A cover on a robot's hollow upper arm has to keep out fine swarf and dust, and it comes off for service. Seen from the side, with the shoulder axis as zero and z toward the elbow, the arm's rim follows circles of 80.6 mm radius at z 0 and 60.6 mm at z 265 with their tangents, and the cover's opening lies 14.9 mm inside that edge. The arm's own opening is wider: it leaves a rim 8.6 mm wide round the shoulder end and 5.1 mm round the elbow end, with a boss 12 mm across under each screw. Eight M3 screws at (±52, -52), (±71, 40), (±65.5, 115) and (±59, 200) each pass a steel ring, 6 mm across and 1 mm thick, that sets the gap between the two. The seal for this gap is needed 200 times a year.

The rings fix the gap at 1 mm, so the seal only has to be a little thicker and soft. Foam 1.5 mm thick is squeezed by a third, enough to follow a painted casting, and tightening the screws harder can't crush it further.

The outer edge uses 80 and 60 mm radii, 0.6 mm inside the rim, so nothing shows or catches. The inner edge lies 12 mm further in, just clear of the cover's opening. That puts the screws near the middle of the band, with at least 2.5 mm of foam round each 6 mm hole. The arm's rim backs only the outer part of the band, 8 mm at the shoulder end and 4.5 mm at the elbow end. That part is squeezed and seals, as does the band's full width on the bosses round the screws; the rest lies loose against the cover. The holes fit the steel rings. With the screws put through the cover first, and the rings and gasket slipped over them, both stay in place while the cover goes on.

Closed-cell nitrile foam keeps dust and a trace of oil from creeping through. A flat ring with plain holes is die cut from sheet in one piece, so it has no joints to leak. It must not be laser cut: nitrile foam is commonly blended with PVC, which gives off hydrogen chloride when it burns.

The part in CadQuery (millimetres):

```python
"""Arm gasket."""

import math
import cadquery as cq

ARM_L = 265
GASKET_T = 1.5
SHIM = {3: 6, 4: 8}


def fore_and_aft(*points):
    return [(way * u, v) for u, v in points for way in (1, -1)]


ARM_SIDE = [(0, 0, 79), (0, ARM_L, 59)]
ARM_HOLES = fore_and_aft((52, -52), (71, 40), (65.5, 115), (59, 200))


def outline(corners, grow=0.0):
    """A profile bounded by two circles (u, v, radius), one straight above the other, and their tangents."""
    (u, v0, r0), (_, v1, r1) = corners
    r0, r1 = r0 + grow, r1 + grow
    lean = math.asin((r0 - r1) / (v1 - v0))
    c, s = math.cos(lean), math.sin(lean)
    return (
        cq.Workplane("XY")
        .moveTo(u - r0 * c, v0 + r0 * s)
        .threePointArc((u, v0 - r0), (u + r0 * c, v0 + r0 * s))
        .lineTo(u + r1 * c, v1 + r1 * s)
        .threePointArc((u, v1 + r1), (u - r1 * c, v1 + r1 * s))
        .close()
    )


gasket = (
    outline(ARM_SIDE, 1)
    .extrude(GASKET_T)
    .cut(outline(ARM_SIDE, -11).extrude(GASKET_T))
    .cut(cq.Workplane("XY").pushPoints(ARM_HOLES).circle(SHIM[3] / 2).extrude(GASKET_T))
)

result = gasket
```
